Design the shaft of a 4,000 rpm servo motor with 1.9 N m at peak, 10,000 a year; distances run rearward from its flange face. The output end is 11 h6 from -40 to -12 mm with a 4 x 4 x 26 mm key, and bears 245 N sideways at -26 mm and 74 N inwards; a 15 mm seal may run from -3 to 4 mm. A 15 mm bore bearing from 7 to 18 mm is held both ways, a 10 mm one sits from 76 to 84 mm, and a rotor core with end plates, 15.96 mm in bore with a tongue 3.9 mm wide and 0.9 mm high from 29 to 64 mm only, is pressed on from 27 to 66 mm. An encoder hub with a 6 mm bore and a set screw stands from 103.5 to 110.5 mm, set lengthwise by a gauge; key, tongue and screw must lie in line.

The side load gives about 30 MPa of bending at the worst places, the output end's root and the front bearing, so plain C45 is ample. The shaft is turned from both ends and ground between centres, with undercuts at the ground shoulders.

Diameters rise from the tip through 13 and 14 mm to 15 mm, so the front bearing slides freely over the first 36 mm and is pressed on only from there. It stops at a 19 mm collar, and a circlip groove 14.3 mm in diameter closes the other side. The core's 16 mm seat is knurled for grip. Beyond it the shaft falls to 13, 10, 9.5 and 6 mm, and everything at the rear goes on from that end.

The 6 mm stub starts 0.8 mm before the hub, which leaves the gauge room to set it. Both keyways and the flat for the set screw are milled in one set-up, which puts them in line.

The part in build123d (millimetres):

```python
"""Shaft."""

import math
from build123d import *

FRONT_L = 29
FRONT_BEARING = (15, 35, 11, 21.4)  # 6202, fixed
REAR_BEARING = (10, 26, 8, 15.1)  # 6000, floating
FRONT_BEARING_Y = 7
REAR_BEARING_Y = 76
JOURNAL_FIT = 0.004  # k5
KEEPER_Y = FRONT_BEARING_Y + FRONT_BEARING[2]
CIRCLIP_GROOVE = (14.3, 1.1)
SHEET = 0.5
SHEETS = 70
STACK_L = SHEET * SHEETS  # stacked to height within 0.25, with a sheet more or less
CORE_SEAT_D = 16
CORE_KEYWAY = (4, 1)  # in line with the output key and the encoder's flat: it clocks the poles
PLATE_T = 2
SHAFT_OUT = 40
SHAFT_D = 11
SHAFT_END_L = 28
KEY = (4, 4, 26)  # DIN 6885, one end round
KEYWAY_W = KEY[0] - 0.02  # P9
KEYWAY_DEPTH = 2.5
KEYWAY_L = 26.2
CENTRE_HOLE = (1.6, 3.2, 3.5)  # drill, mouth, depth
SHAFT_CHAMFER = 0.4
UNDERCUT = (0.2, 1.1)  # depth and width, at ground shoulders
REAR_Y = FRONT_L + STACK_L
HUB_Y = 103.5  # the encoder's hub, as a gauge sets it
HUB_SLIDE = 0.8  # to its shoulder: takes up what stack, brackets and support scatter
STUB_Y = HUB_Y - HUB_SLIDE
STUB_D = 6
STUB_FLAT = (2.5, 0.7)  # for the set screw: from the axis, from the shoulder
STUB_PLAY = 0.01  # g5
SHAFT_STEPS = [  # diameter, and where it ends
    (SHAFT_D, SHAFT_END_L - SHAFT_OUT),
    (13, -10.5),
    (14, -4),
    (FRONT_BEARING[0] + JOURNAL_FIT, KEEPER_Y),
    (19, FRONT_L - PLATE_T),  # collar
    (CORE_SEAT_D, REAR_Y + PLATE_T + 1),  # knurled
    (13, REAR_BEARING_Y),
    (REAR_BEARING[0] + JOURNAL_FIT, REAR_BEARING_Y + REAR_BEARING[2] + 1),
    (9.5, STUB_Y),
    (STUB_D - STUB_PLAY, HUB_Y + 6.5),
]


def tan(degrees):
    return math.tan(math.radians(degrees))


def across(y):
    """The plane across the axis at y, as seen from the shaft: a positive extrusion runs forward."""
    return Plane.XZ.offset(-y)


def half_section(points, plane=Plane.XY):
    """An outline to revolve. A point is (radius, height), or (radius, height, corner radius)."""
    with BuildSketch() as section:
        with BuildLine():
            Polyline([p[:2] for p in points], close=True)
        make_face()
        for p in points:
            if len(p) > 2:
                fillet(section.vertices().sort_by_distance((*p[:2], 0))[0], p[2])
    return plane * section.sketch


def drilled(d, depth):
    """Half section of a drilled hole that runs down from the origin."""
    return [(0, 0), (d / 2, 0), (d / 2, -depth), (0, -depth - d / 2 / tan(70))]


def hole_tool(points):
    with BuildPart() as tool:
        revolve(half_section(points, Plane.XZ), Axis.Z)
    return tool.part


def facing_back(y):
    """The plane across the axis at y whose holes run forward. Patterns on it are upside down."""
    return Plane((0, y, 0), x_dir=(1, 0, 0), z_dir=(0, 1, 0))


def rib(start, end, width):
    """The footprint of a rib or boss with round ends."""
    with BuildSketch() as footprint:
        middle = ((start[0] + end[0]) / 2, (start[1] + end[1]) / 2)
        SlotCenterPoint(middle, end, width)
    return footprint.sketch


def strip(span, low, high):
    with BuildSketch() as footprint:
        with Locations((span[0], low)):
            Rectangle(span[1] - span[0], high - low, align=Align.MIN)
    return footprint.sketch


def shaft_outline(extra=None):
    """(radius, y) from the tip to the encoder's end. A low step is all lead-in. extra: grinding stock on the radius, by step."""
    radii = [0, *(d / 2 + (extra or {}).get(k, 0) for k, (d, _) in enumerate(SHAFT_STEPS)), 0]
    points = []
    for before, after, y in zip(radii, radii[1:], [-SHAFT_OUT, *(end for _, end in SHAFT_STEPS)]):
        low, high, way = min(before, after), max(before, after), 1 if after > before else -1
        lead = high - low if high - low < 2 * SHAFT_CHAMFER else SHAFT_CHAMFER
        step = [(low, y)] * (0 < low < high - lead - 0.01) + [(high - lead, y), (high, y + way * lead)]
        points += step[::way]
    return points


SHAFT_GROOVES = [  # floor diameter, from, width
    (SHAFT_D - 2 * UNDERCUT[0], SHAFT_STEPS[0][1] - UNDERCUT[1], UNDERCUT[1]),
    (CIRCLIP_GROOVE[0], FRONT_BEARING_Y - CIRCLIP_GROOVE[1], CIRCLIP_GROOVE[1]),
    (FRONT_BEARING[0] - 2 * UNDERCUT[0], KEEPER_Y - UNDERCUT[1], UNDERCUT[1]),
    (REAR_BEARING[0] - 2 * UNDERCUT[0], REAR_BEARING_Y, UNDERCUT[1]),
    (STUB_D - 2 * UNDERCUT[0], STUB_Y, UNDERCUT[1]),
]
SHAFT_END = SHAFT_STEPS[-1][1]
CORE_KEYWAY_Y = (FRONT_L + 0.2, REAR_Y + PLATE_T + 2)  # centres of its round ends; the rear one lies past the seat

pilot, mouth, depth = CENTRE_HOLE
centre = [(0, 0), (mouth / 2, 0), (pilot / 2, -(mouth - pilot) / 2 / tan(30)), *drilled(pilot, depth)[2:]]
with BuildPart() as shaft:
    revolve(half_section([(0, -SHAFT_OUT), *shaft_outline(), (0, SHAFT_END)]), Axis.Y)
    for d, start, width in SHAFT_GROOVES:
        revolve(strip((d / 2, d), start, start + width), Axis.Y, mode=Mode.SUBTRACT)
    with Locations(across(-SHAFT_OUT), facing_back(SHAFT_END)):
        add(hole_tool(centre), mode=Mode.SUBTRACT)
    with BuildSketch(Plane.XY.offset(SHAFT_D / 2 - KEYWAY_DEPTH)):
        with Locations((0, -SHAFT_OUT)):
            SlotOverall(2 * KEYWAY_L, KEYWAY_W, rotation=90)
    extrude(amount=KEYWAY_DEPTH, mode=Mode.SUBTRACT)
    extrude(Plane.XY.offset(CORE_SEAT_D / 2 - CORE_KEYWAY[1]) * rib(*[(0, y) for y in CORE_KEYWAY_Y], CORE_KEYWAY[0]), amount=CORE_KEYWAY[1], mode=Mode.SUBTRACT)
    extrude(Plane.XY.offset(STUB_FLAT[0]) * strip((-STUB_D / 2, STUB_D / 2), STUB_Y + STUB_FLAT[1], SHAFT_END), amount=STUB_D / 2, mode=Mode.SUBTRACT)

result = shaft.part
```
